- Lid over the lamp holders at the foot of a UV lamp tower. Disinfectant runs down the tower and must not reach the holders.
- Datum: the tower's axis and the top of the plate that carries the holders.
- An octagonal column, 108 mm across flats, passes through the middle, and eight tubes 23 mm across on a radius of 85 mm. Soft seals go round each. Each tube faces a flat of the column, the first on the x axis; the column's corners have a 4 mm radius.
- Lamp holders: 28 mm across, 30 mm high, under the tubes.
- Four pillars with M4 threads end 45 mm up at (±52.8, ±81.4).
- A foam ring on the plate, 206 to 224 mm across and 3 mm thick, seals best squeezed to 2 mm, with 100 N at most.
- A wiper lip of the cover around it, 220 mm across when free, presses on the wall about 10 mm up.
- The reflectors begin 51 mm up.
- Strong UV.
- One per robot, 300 a year.

Liquid comes from above, so the lid is one closed cup with no seam: vacuum-formed ABS, 3 mm thick, painted against the UV. Its middle opening is routed and its holes are drilled afterwards.

The pillars set the height. The top's underside rests on them at 45 mm, so with a cup 46 mm high the rim stops 2 mm above the plate. The screws can't crush the foam further, however hard they are turned. The top ends at 48 mm, 3 mm below the reflectors, which drain onto it.

The rim is 222 mm across, so its 3 mm edge lies fully on the foam ring. The wall has 1° of draft and bends the wiper lip by about 1 mm.

The middle opening follows the column with 2 mm of play. The tubes' holes are 28 mm, which leaves 2.5 mm round each tube for a soft grommet, and 15 mm of material between them and the middle opening. Four 4.5 mm holes lie over the pillars. Liquid stands on the flat top and would creep past bare screws to the holders, so an M4 sealing washer goes under each screw's head: stainless steel with a bonded EPDM face, 10 mm across and at most 2 mm thick. Its steel shades the rubber from the UV. It ends 3.5 mm from the nearest tube's hole, which leaves room for the grommet's lip, and an M4 x 10 screw still reaches 5 mm into its pillar.

The model, in CadQuery:

```python
"""Collar.

The rim lies at z = 0, 2 mm above the plate that carries the lamp holders. SHOULDER_Z and COLLAR_Z are heights above the floor.
"""

import math
import cadquery as cq

WALL, DRAFT = 3, 1  # vacuum-formed ABS
SHOULDER_Z = 442
COLLAR_Z = 485
COLLAR_FOOT_Z = SHOULDER_Z - WALL
COLLAR_CUP = (111, COLLAR_Z - COLLAR_FOOT_Z, 6)
COLUMN_PLAY = 2
CLEAR = {3: 3.4, 4: 4.5, 5: 5.5, 6: 6.6, 8: 9, 10: 11}
LAMPS = 8
LAMP_R = 85
COLUMN_AF = 108
GROMMET_HOLE_D = 28


def polar(r, angle):
    return r * math.cos(math.radians(angle)), r * math.sin(math.radians(angle))


def circle(r, count, start=0):
    return [polar(r, start + 360 * k / count) for k in range(count)]


def grid(dx, dy, at=(0, 0)):
    return [(at[0] + i * dx / 2, at[1] + j * dy / 2) for i in (1, -1) for j in (1, -1)]


def cup_radius(cup, above):
    """A formed cover's outside radius at a height above its rim."""
    return cup[0] - above * math.tan(math.radians(DRAFT))


LAMP_SPOTS = circle(LAMP_R, LAMPS)
PILLARS = grid(*polar(2 * 97, 57))  # between a tube and the edge where two reflectors meet, where a driver reaches them


def cup_body(cup, inset=0, below=0):
    """The solid within a formed cover's outside, or within its wall."""
    _, height, edge = cup
    return (
        cq.Workplane("XZ")
        .polyline([
            (0, -below),
            (cup_radius(cup, -below) - inset, -below),
            (cup_radius(cup, height - inset) - inset, height - inset),
            (0, height - inset),
        ])
        .close()
        .revolve(360, (0, 0, 0), (0, 1, 0))
        .faces(">Z")
        .edges()
        .fillet(edge - inset)
    )


def formed(cup):
    return cup_body(cup).cut(cup_body(cup, WALL, 1))


def column(height, offset_by=0):
    return (
        cq.Workplane("XY")
        .polygon(LAMPS, COLUMN_AF + 2 * offset_by, circumscribed=True)
        .extrude(height)
        .edges("|Z")
        .fillet(4 + offset_by)
    )


collar = (
    formed(COLLAR_CUP)
    .cut(column(COLLAR_CUP[1], COLUMN_PLAY))
    .faces(">Z")
    .workplane(origin=(0, 0, 0))
    .pushPoints(LAMP_SPOTS)
    .hole(GROMMET_HOLE_D)
    .faces(">Z")
    .workplane(origin=(0, 0, 0))
    .pushPoints(PILLARS)
    .hole(CLEAR[4])  # a sealing washer under each screw's head closes them
)

result = collar
```
